A toothed rack raises and lowers the slide of a microscope stand. Design the rack.
- It lies on a flat shim behind the slide. Heights are from the slide's lower end, depths from the shim.
- Pinion: steel, 15 teeth, module 0.5, profile shift +0.5, teeth 15 mm long and centred on the slide; its axis is 7.55 mm from the shim
- With the slide at its top stop the pinion meshes at height 8 mm; the slide then descends up to 92 mm
- With the top stop removed, the slide must wind out upward
- Two M3 threads in the slide, at heights 14.5 and 161 mm, 12 mm to one side of centre
- Beside its teeth the pinion shaft is up to 7 mm in diameter and passes over the screws
- Tooth load: 800 N when a hand forces a stop
- 3,000 a year

The pinion needs teeth from height 8 to 100 mm. I cut 76 gaps, from the lower end to about 118 mm, so the teeth run off the bottom and the slide can wind out.

The section is a drawn brass profile: a toothed land 14 mm wide and 4 mm thick, with a 2.5 mm flange on one side for the screws. Only drilling and milling the teeth remain. The pitch line lies 3.5 mm from the shim, which leaves 0.05 mm of mesh gap to the shifted pinion.

At 800 N a tooth 1.2 mm thick at the root and 1.125 mm high sees 6 x 800 x 1.125 / (14 x 1.2²) = 270 MPa. Hard-drawn C360 yields at about 300 MPa, so this is close, but it assumes one tooth carries everything at its tip.

The shaft passes only about 1.6 mm above the flange, so the M3 heads are countersunk.

CAD program (CadQuery, mm):

```python
"""Rack."""

from math import pi, radians, tan
import cadquery as cq

CLEAR = {3: 3.4, 4: 4.5, 5: 5.5}
countersink_d = 6.72  # ISO 10642, M3
deck_z = 40
column_h = 287
slide_l = 180
slide_z = deck_z + column_h - slide_l
rack_screw_y = 12
rack_screw_zs = (14.5, 161)
module = 0.5
backlash = 0.04
rack_l, rack_w, rack_land, rack_t, rack_flange, rack_teeth = 168, 24, 14, 4, 2.5, 76
axis_z = 155

rack_gaps = [axis_z - slide_z + (k - 5) * pi * module for k in range(rack_teeth)]  # they run off the lower end, so that the slide winds out at the top

floor = (pi * module / 2 + backlash) / 2 - 1.25 * module * tan(radians(20))
mouth = floor + 2.25 * module * tan(radians(20))

flange = cq.Workplane(origin=(0, -rack_land / 2, 0)).box(rack_flange, rack_w, rack_l, centered=False)
land = cq.Workplane(origin=(0, -rack_land / 2, 0)).box(rack_t, rack_land, rack_l, centered=False)

gap = [(rack_t, -mouth), (rack_t - 2.25 * module, -floor), (rack_t - 2.25 * module, floor), (rack_t, mouth)]
gaps = (
    cq.Workplane("XZ")
    .polyline([(rack_t + 1, rack_gaps[-1]), (rack_t + 1, rack_gaps[0])] + [(x, at + z) for at in rack_gaps for x, z in gap])
    .close()
    .extrude(rack_land / 2, both=True)
)

result = (
    flange.union(land)
    .cut(gaps)
    .copyWorkplane(cq.Workplane("YZ", origin=(rack_flange, 0, 0)))
    .pushPoints([(rack_screw_y, z) for z in rack_screw_zs])
    .cskHole(CLEAR[3], countersink_d, 90)
)
```
